This is the turning core of a quarter-turn cabinet lock, worked with up to 3 N·m by a DIN 43668 double-bit key with a 3 mm pin; it must let no water through, and 2,000 are needed a year. Measured from the front rim of its plastic housing, the bore is 16 across down to a step at 11.2, on which a wave washer 0.5 high bears, and then narrows from 13.3 to 13.0 at the housing's end at 23.7. There it drives a cam 3.0 thick with an 8.2 mm square hole, held on by an M6 screw that reaches 9 into the insert.

The keyhole, with a pin standing in its middle, would be slow to machine. Zinc die casting forms it together with head, shank and square. Shank and seal groove are then turned, since cast faces are too rough for the O-ring.

The head is 15.8 across and its shoulder stops 0.5 before the step, which leaves room for the washer. The shank is 12.8. Its groove, 10.8 across, holds a 1.5 mm O-ring in a bore of 13.2 and squeezes it by about 20%.

The 8 mm square stands 2.8 beyond the shank, 0.2 less than the cam's thickness, so the screw clamps the cam. The M6 hole is blind, with 5.5 of solid metal between it and the 7 mm deep keyhole, so no water passes along the axis. Round that hole the square's wall is only 1 mm, and 3 N·m gives 3,000 / (2 × 45 × 1) = 33 MPa.

CAD program (CadQuery, mm):

```python
"""Lock insert. Its face takes the DIN 43668 double-bit key with a 3 mm pin; its square drives the cam.
z = 0 lies 5.65 behind the housing's front rim, and +z points toward the cam."""

import cadquery as cq
from math import radians, tan

HEAVY_T = 3.04
EDGE_BREAK = 0.5
PITCH = {4: 0.7, 5: 0.8, 6: 1, 8: 1.25}
BEZEL_T = 4.5
INSERT_SUNK = 0.5
DRAFT = 1
LOCK_GAP = 1.15
BARREL_L = 18
HEAD_BORE, SHANK_BORE, BORE_STEP, INSERT_PLAY = 16, 13, 5.5, 0.2
WAVE_H = 0.5
ORING_AT = 9
ORING_GROOVE = (10.8, 2)
SQUARE, SQUARE_R, LEAD_IN = 8, 1, (0.4, 1)
INSERT_THREAD, INSERT_TAP, INSERT_DRILL = 6, 11.5, 13.5
KEY_PIN, KEY_BORE, KEY_BITS, KEY_DEPTH = 3, 8, (13.4, 3, 0.6), 7  # DIN 43668 double bit
KEY_DRAFT, CAST_R = 2, 0.3
INSERT_FACE, INSERT_SHOULDER, INSERT_END = INSERT_SUNK - LOCK_GAP - BEZEL_T, BORE_STEP - WAVE_H, BARREL_L + HEAVY_T - 0.2
HEAD_D, SHANK_D = HEAD_BORE - INSERT_PLAY, SHANK_BORE - INSERT_PLAY


def rounded_rect(length, width, radius):
    """A rectangle with rounded corners."""
    return cq.Sketch().rect(length, width).vertices().fillet(radius)


def edges_at(z, reach):
    """Selects the flat edges at height z that lie within reach of the axis in x and y."""
    return cq.selectors.BoxSelector((-reach, -reach, z - 0.1), (reach, reach, z + 0.1), boundingbox=True)


# Head and shank, with the O-ring groove and the lead-in
head_r, shank_r = HEAD_D / 2, SHANK_D / 2
groove_d, groove_w = ORING_GROOVE
turned = (
    cq.Workplane("XZ")
    .polyline([
        (0, INSERT_FACE),
        (head_r - EDGE_BREAK, INSERT_FACE),
        (head_r, INSERT_FACE + EDGE_BREAK),
        (head_r, INSERT_SHOULDER),
        (shank_r, INSERT_SHOULDER),
        (shank_r, ORING_AT - groove_w / 2),
        (groove_d / 2, ORING_AT - groove_w / 2),
        (groove_d / 2, ORING_AT + groove_w / 2),
        (shank_r, ORING_AT + groove_w / 2),
        (shank_r, BARREL_L - LEAD_IN[1]),
        (shank_r - LEAD_IN[0], BARREL_L),
        (0, BARREL_L),
    ])
    .close()
    .revolve(360, (0, 0, 0), (0, 1, 0))
)

# Square for the cam
square = (
    cq.Workplane("XY", origin=(0, 0, BARREL_L))
    .placeSketch(rounded_rect(SQUARE, SQUARE, SQUARE_R))
    .extrude(INSERT_END - BARREL_L, taper=DRAFT)
)

# Keyhole, drafted, around its pin
lean = KEY_DEPTH * tan(radians(KEY_DRAFT))
face = cq.Vector(0, 0, INSERT_FACE)
keyhole = (
    cq.Workplane("XY", origin=(0, 0, INSERT_FACE))
    .placeSketch(rounded_rect(*KEY_BITS))
    .extrude(KEY_DEPTH, taper=KEY_DRAFT)
    .union(cq.Workplane(obj=cq.Solid.makeCone(KEY_BORE / 2 + lean, KEY_BORE / 2, KEY_DEPTH, face)))
    .cut(cq.Workplane(obj=cq.Solid.makeCone(KEY_PIN / 2 - lean, KEY_PIN / 2, KEY_DEPTH, face)))
)

key_floor = edges_at(INSERT_FACE + KEY_DEPTH, head_r)
cam_seat = edges_at(BARREL_L, SQUARE / 2 + 0.1)

result = (
    turned.union(square)
    .cut(keyhole)
    .edges(key_floor + cam_seat)
    .fillet(CAST_R)
    .faces(">Z")
    .workplane(origin=(0, 0, INSERT_END))
    .cboreHole(INSERT_THREAD - PITCH[INSERT_THREAD], INSERT_THREAD, INSERT_TAP, INSERT_DRILL)
)
```
